A two-phase stepper motor of 200 steps a turn has a stator stack 18 mm long, made of 36 sheets. Thirty-five are this part; the last one only ends the stack. That makes 7 million a year.

All sizes are from the motor's axis. The rotor is 25.9 mm across with 50 teeth and needs a radial gap of 0.05 mm. Eight coils, one every 45 degrees, are wound in place by a needle from the bore. Each coil side is 2.8 mm deep radially and up to 3.3 mm thick, with 0.8 mm of insulation to the iron. Two end caps, 42 mm square, clamp the stack with four M3 screws on a 31 mm square and centre it by its corners on a 50 mm circle. Flux alternates at up to 500 Hz. The sheets must hold together before the screws go in.

Seven million sheets a year belong in a progressive die. I use 0.5 mm M400-50A, since 36 sheets then make 18 mm and the thin sheet limits eddy currents.

The bore is 26 mm once ground. Eight poles carry six teeth each, 6.9 degrees apart against the rotor's 7.2, so a pole's teeth do not all line up at once and the detent is softer. Pole necks are 3.6 mm wide. The yoke on the flats is 2.1 mm, more than half a neck, so it can carry half the pole's flux. Slot bottoms lie 18.9 mm from the axis and the pole shoes' backs 14.3 mm, which holds coil and insulation. The needle enters through 1.7 mm mouths.

Eight half-sheared dimples, 1.5 mm across and 0.25 deep, lock each sheet into the next with 0.02 mm of grip. The screw holes are 3.4 mm and locate nothing. The 50 mm corners do that, and they are ground with the bore once the stack is whole. So the die punches both with 0.05 mm of stock a side: a bore of 25.9 mm and corners on 50.1 mm. Without it, grinding 0.05 mm off the bore would double the rotor's gap to 0.1 mm, and the corners would sit loose in the caps. The end sheet is ground with the others, so I ask its designer for the same stock.

CAD program (build123d, mm):

```python
"""Stator lamination."""

from functools import cache
from math import cos, radians, sin
from build123d import *

FRAME = 42  # NEMA 17 flange
HOLE_SQUARE = 31  # NEMA 17 hole pattern
STATOR_CORNER_D = 50
SCREW_HOLE_D = 3.4
SHEET_T = 0.5
POLES, POLE_TEETH, STATOR_TOOTH_PITCH = 8, 6, 6.9
BORE_D = 26
GRIND_STOCK = 0.05  # a side, on bore and corners: the whole stack is ground to BORE_D and STATOR_CORNER_D
YOKE_FLAT, SHOE_FLAT, NECK_W, MOUTH_W, SLOT_R = 18.9, 14.3, 3.6, 1.7, 0.3
STATOR_GAP_W, STATOR_GAP_DEPTH = 0.9, 0.7
DIMPLE_D, DIMPLE_H, DIMPLE_GRIP = 1.5, 0.25, 0.02
STATOR_DIMPLE_R, STATOR_DIMPLE_OFF = 22.4, 12.5  # degrees to each side of a screw
POLE_PITCH = 360 / POLES
ON_BASE = (Align.CENTER, Align.CENTER, Align.MIN)


def polar(r, angle):
    return r * cos(radians(angle)), r * sin(radians(angle))


SCREWS = [(sx * HOLE_SQUARE / 2, sy * HOLE_SQUARE / 2) for sx, sy in ((1, 1), (-1, 1), (-1, -1), (1, -1))]
STATOR_DIMPLES = [polar(STATOR_DIMPLE_R, 45 + 90 * k + side * STATOR_DIMPLE_OFF) for k in range(4) for side in (-1, 1)]


def frame_outline(corner_d):
    """The square frame with its corners cut to a circle."""
    with BuildSketch() as outline:
        Rectangle(FRAME, FRAME)
        Circle(corner_d / 2, mode=Mode.INTERSECT)
    return outline.sketch


def octagon(flat, corner_r=0):
    """An octagon with a side across each pole, flat from the axis."""
    with BuildSketch() as outline:
        RegularPolygon(flat, POLES, major_radius=False, rotation=POLE_PITCH / 2)
        if corner_r:
            fillet(outline.vertices(), corner_r)
    return outline.sketch


def winding_slots(inset, corner_r):
    """The eight rooms between yoke, pole necks and pole shoes, made smaller all round by inset."""
    with BuildSketch() as slots:
        add(octagon(YOKE_FLAT - inset))
        RegularPolygon(SHOE_FLAT + inset, POLES, major_radius=False, mode=Mode.SUBTRACT)
        with PolarLocations(YOKE_FLAT, POLES):
            Rectangle(YOKE_FLAT, NECK_W + 2 * inset, mode=Mode.SUBTRACT)
        fillet(slots.vertices(), corner_r)
    return slots.sketch


def slot_mouths(width):
    """The openings through which the winding needle passes."""
    with BuildSketch() as mouths:
        with PolarLocations(SHOE_FLAT, POLES, start_angle=POLE_PITCH / 2):
            Rectangle(4, width)
    return mouths.sketch


def stator_opening(bore_d):
    """The rotor's room with the gaps between the teeth of each pole."""
    with BuildSketch() as opening:
        Circle(bore_d / 2)
        with PolarLocations(0, POLES):
            spread = (POLE_TEETH - 1) * STATOR_TOOTH_PITCH
            with PolarLocations(BORE_D / 2, POLE_TEETH - 1, start_angle=(STATOR_TOOTH_PITCH - spread) / 2, angular_range=spread):
                SlotOverall(2 * STATOR_GAP_DEPTH, STATOR_GAP_W)
    return opening.sketch


@cache
def stator_sheet():
    with BuildSketch() as sheet:
        add(frame_outline(STATOR_CORNER_D + 2 * GRIND_STOCK))
        add(winding_slots(0, SLOT_R), mode=Mode.SUBTRACT)
        add(slot_mouths(MOUTH_W), mode=Mode.SUBTRACT)
        add(stator_opening(BORE_D - 2 * GRIND_STOCK), mode=Mode.SUBTRACT)
        with Locations(*SCREWS):
            Circle(SCREW_HOLE_D / 2, mode=Mode.SUBTRACT)
    return sheet.sketch


sheet = stator_sheet()
dimples = STATOR_DIMPLES

with BuildPart() as plate:
    extrude(sheet, amount=SHEET_T)
    with Locations(*dimples):
        Cylinder(DIMPLE_D / 2, DIMPLE_H, align=ON_BASE, mode=Mode.SUBTRACT)
        with Locations((0, 0, SHEET_T)):
            Cylinder((DIMPLE_D + DIMPLE_GRIP) / 2, DIMPLE_H, align=ON_BASE)

result = plate.part
```
